An operator stands at a shear and works it from this panel, which closes a 412 × 168 mm window in a sloping sheet-metal box face 490 mm wide and 249 mm high; M4 nuts wait in that face at x = 0 and ±214, y = ±92 from the window's middle. It carries a controller with a 180 × 134 mm body, a 198 × 150 mm front and four M4 studs spaced 190 × 114 mm, and twelve standard 22 mm devices, each with a 29.5 mm ring in front and a 30 × 40 mm contact block behind, one of them an emergency stop with a 40 mm head. Selectors and keys must not turn in their holes, gloves are worn, and 60 panels are needed a year.

Everything behind the panel has to pass through the window, so I lay that out first. The controller goes on the left, in a 181 × 135 mm cut-out. The twelve devices stand on the right in three rows of four, 44.5 mm apart across and 55 mm down. That leaves about 15 mm between contact blocks and between the front rings in a row, enough for a gloved finger. The blocks clear the window's edges by at least 9 mm.

The emergency stop gets the lower right corner, where its large head has neighbours on two sides only.

Each device hole is 22.5 mm with a 3.2 mm notch at the top, which keeps selectors and keys from turning. Ten 4.5 mm holes take the controller's studs and the six panel screws.

The panel is flat 2 mm aluminium 5052, 450 × 204 mm, so it overlaps the window all round. With this many openings, laser cutting does it all in one pass.

The part in build123d (millimetres):

```python
"""Control panel."""

from build123d import *

SIDES = (-1, 1)  # left, right
RIGHT = (1, 0, 0)
REAR = (0, 1, 0)
UP = (0, 0, 1)
CUT = Mode.SUBTRACT
PANEL = (450, 204, 2)
PANEL_SCREWS = [(x, y) for x in (-214, 0, 214) for y in (-92, 92)]
NC_AT = (-97, -2)
NC_BODY = (180, 134)
DEVICE_AT = (44, 55)
DEVICE_PITCH = (44.5, 55)
DEVICE_HOLE, DEVICE_NOTCH = 22.5, (3.2, 24.1)  # 22 hole of IEC 60947-5-1; its notch keeps a device from turning
DEVICES = [["Lamp lens", "Key barrel", "Green button", "Red button"],
           ["Selector knob", "Selector knob", "Black button", "Black button"],
           ["Black button", "Black button", "Key barrel", "Stop mushroom"]]


def aim(at, way, across=None):
    """The place at a point whose z runs along way."""
    return Plane(at, across or (REAR if way[0] else RIGHT), way).location


def corners(across, along):
    return [(i * across / 2, k * along / 2) for i in SIDES for k in SIDES]


def span(ends):
    return ends[1] - ends[0]


def middle(ends):
    return (ends[0] + ends[1]) / 2


def block(xs, ys, zs, mode=Mode.ADD):
    """A box; each size is (from, to), or a width about zero."""
    ends = [sorted(size) if isinstance(size, tuple) else (-size / 2, size / 2) for size in (xs, ys, zs)]
    with Locations(tuple(map(middle, ends))):
        Box(*map(span, ends), mode=mode)


def rounds(points, way, diameter, length, mode=Mode.ADD):
    with Locations(*[aim(at, way) for at in points]):
        Cylinder(diameter / 2, length, align=(Align.CENTER, Align.CENTER, Align.MIN), mode=mode)


def holes(points, way, diameter, depth, counterbore=None):
    rounds(points, way, diameter, depth, CUT)
    if counterbore:
        rounds(points, way, *counterbore, CUT)


def on_face(spots, z):
    return [(x, y, z) for x, y in spots]


DEVICE_SPOTS = [(name, DEVICE_AT[0] + i * DEVICE_PITCH[0], DEVICE_AT[1] - k * DEVICE_PITCH[1]) for k, row in enumerate(DEVICES) for i, name in enumerate(row)]
NC_STUDS = corners(NC_BODY[0] + 10, NC_BODY[1] - 20)

with BuildPart() as panel:
    with BuildSketch():
        RectangleRounded(*PANEL[:2], 2)
        with Locations(NC_AT):
            Rectangle(NC_BODY[0] + 1, NC_BODY[1] + 1, mode=CUT)
    extrude(amount=PANEL[2])
    holes([(x, y, 0) for _, x, y in DEVICE_SPOTS], UP, DEVICE_HOLE, PANEL[2])
    with Locations(*[(x, y) for _, x, y in DEVICE_SPOTS]):
        block(DEVICE_NOTCH[0], (0, DEVICE_NOTCH[1] - DEVICE_HOLE / 2), (0, PANEL[2]), CUT)
    holes(on_face(PANEL_SCREWS + [(NC_AT[0] + x, NC_AT[1] + y) for x, y in NC_STUDS], 0), UP, 4.5, PANEL[2])

result = panel.part
```
